Our quadcopter lands nose-down on gravel, and the front edge of its lower plate needs protection. We build 2,000 a year.

Datum: midway between two M3 screws, 13 mm either side of the centreline, at the plate's underside. Forward and up are positive, in mm.

- The plate is 2 thick. Its nose reaches 5.4 forward at 10 off centre. Between, a notch goes back to 1 forward; it is 8 wide at its floor and 20 at the nose.
- Two camera walls stand on the plate, 10.3 to 15.8 off centre. Their front edges start 6 forward at the plate's top and lean forward 31 degrees from upright.
- The two screws pass up through the plate into those walls. They must clamp metal to metal, with this part held by the same screws.
- The ground is 7.5 below. The level lens comes down to 11 above the datum, and its view must stay free.

Gravel asks for something that yields and recovers, so it is moulded in TPU.

A 2.5 mm sole lies under the plate at each screw. From there a lip climbs the front of each camera wall at the wall's own slope, with about 0.1 mm of gap. The lips stop 6.5 mm above the plate's underside, well below the lens. A low wall across the middle lines the notch, flush with the plate's top, so the plate's edge is covered there too.

If the screws clamped through TPU, the joint would creep loose. Shoulder screws solve this: a 4 mm shoulder, 1.5 mm long, seats on the plate, while the head squeezes 1.7 mm of TPU by 0.2 mm. The 6.2 mm head recesses are shallow, so the heads stand 0.5 mm below the sole and can scrape on stones. I accept that for the thickness it leaves under the heads.

The model, in CadQuery:

```python
"""Chin bumper, in the quadcopter's coordinates: the nose points to -x and the ground is z = 0, so the brief's datum lies at (-93.5, 0, 7.5)."""

import cadquery as cq

PLATE_T = 2
LOWER_Z = 7.5
DRAFT = 1
SHOULDER_D = 4
SHOULDER_L = 1.5
SQUEEZE = 0.2
SOFT_GRIP = SHOULDER_L + SQUEEZE
CAGE_SCREW_Y = 13
CHIN_SCREW = (-93.5, CAGE_SCREW_Y)
BUTTON_SEAT_D = 6.2
BUMPER_Z = 5
BUMPER_SIDE = [(-86.5, BUMPER_Z), (-86.5, LOWER_Z), (-99.1, LOWER_Z), (-99.1, 8.6), (-102.3, 14), (-104, 13), (-99.8, BUMPER_Z)]
BUMPER_IN, BUMPER_OUT, BUMPER_BAR = 9.3, 16.9, -91
BUMPER_FRONT, BUMPER_BACK = [(-96.6, 3.3), (-99.1, 6.6), (-99.1, 9.6)], [(-98.95, 9.6), (-94.75, 3.9)]  # the wall in the lower plate's notch


def whole(half):
    """A symmetric outline from its right half."""
    return half + [(x, -y) for x, y in reversed(half)]


def pairs(*spots):
    return [(x, side * y) for x, y in spots for side in (-1, 1)]


def level(z):
    return cq.Workplane("XY", origin=(0, 0, z))


# the side profile, with its lower front corner rounded
bumper = (
    cq.Workplane("XZ")
    .polyline(BUMPER_SIDE)
    .close()
    .extrude(BUMPER_OUT + 1, both=True)
    .edges("|Y")
    .edges(cq.selectors.NearestToPointSelector((-99.8, 0, BUMPER_Z)))
    .fillet(1.5)
)

# drafted outer and inner sides of the arms
outside = (
    cq.Workplane(cq.Plane(origin=(-97.5, 0, 16), xDir=(1, 0, 0), normal=(0, 0, -1)))
    .rect(25, 2 * BUMPER_OUT)
    .extrude(14, taper=DRAFT)
)
inside = level(2).center(-96, 0).rect(32, 2 * BUMPER_IN).extrude(15, taper=DRAFT)
bumper = bumper.intersect(outside).cut(inside)

# the bar under the lower plate and the wall in its notch
bar = (
    level(BUMPER_Z)
    .polyline(whole(BUMPER_FRONT + [(BUMPER_BAR, BUMPER_FRONT[-1][1])]))
    .close()
    .extrude(LOWER_Z - BUMPER_Z)
)
wall = level(LOWER_Z).polyline(whole(BUMPER_FRONT + BUMPER_BACK)).close().extrude(PLATE_T)
bumper = bumper.union(bar).union(wall)

# screw holes with seats for the button heads
shoulders = level(0).pushPoints(pairs(CHIN_SCREW)).circle(SHOULDER_D / 2 + 0.05).extrude(LOWER_Z)
seats = level(0).pushPoints(pairs(CHIN_SCREW)).circle(BUTTON_SEAT_D / 2).extrude(LOWER_Z - SOFT_GRIP)
bumper = bumper.cut(shoulders).cut(seats)

result = bumper
```
